- Holds two thin leads beside a winch drum at the tip of a crane's jib, so that they enter the drum along its axis.
- Datum: the jib's centre line, on top of a packing strip that lies across the jib. "Front" is the drum's side.
- Packing strip: 4 mm plywood, 16 wide, from 50 behind to 42 in front, with 5 mm holes at 0 and at 24.7 in front and behind.
- Jib: two plates, outer faces 23 in front and behind.
- Drum: 60 across; its axis is 40 to one side and 20 below, and its outer face 63 in front.
- The leads come over the top and must go down 56 in front. From 62 to 72 in front they run below, in a spiral wrap 12 mm across that must be held there.
- A snagged lead may pull with 5 N.
- Sun and dust. Two a year.

The leads must be held 68 mm in front, well past the packing strip's end, so this piece is the same strip with a tongue. In 4 mm plywood the weakest place is the hole next to the jib. There 5 N × 43 mm acts on 29 mm³, or 7 MPa, even without help from the strip below.

Three holes lie over the packing strip's own. The outer two take a cable tie that binds both layers to the jib, and glue joins the layers.

The tongue tapers from 16 to 11 mm. It is then narrower than the wrap, and a tie pulled round both grips the wrap firmly. It ends 72 mm in front, just past that tie. A 5 mm hole at 56 mm lets the leads down, with 3 mm of wood on either side.

The drum's edge stays more than 7 mm away. The strip is laser-cut and painted.

The part in CadQuery (millimetres):

```python
"""Outrigger."""

import cadquery as cq

T, THIN = 6, 4
TIE_HOLE = 5
TIE_OFF = 1.7  # from a hole's centre to the strap that pulls on its rim
GAP = 34
PLATE_OUT = GAP / 2 + T
STRIP_W = 16
STRIP_REAR = 50
STRIP_L = 92
STRIP_HOLES_Y = (PLATE_OUT + TIE_OFF, 0, -PLATE_OUT - TIE_OFF)
TONGUE_W = 11
TONGUE_L = 30
TONGUE_TAPER = 10
LEAD_HOLE_Y = -56

root = STRIP_REAR - STRIP_L
edge = [
    (STRIP_W / 2, STRIP_REAR),
    (STRIP_W / 2, root),
    (TONGUE_W / 2, root - TONGUE_TAPER),
    (TONGUE_W / 2, root - TONGUE_L),
]
outrigger = (
    cq.Workplane("XY")
    .polyline(edge + [(-x, y) for x, y in reversed(edge)])
    .close()
    .extrude(THIN)
    .faces(">Z")
    .workplane(origin=(0, 0, THIN))
    .pushPoints([(0, y) for y in (*STRIP_HOLES_Y, LEAD_HOLE_Y)])
    .hole(TIE_HOLE)
)

result = outrigger
```
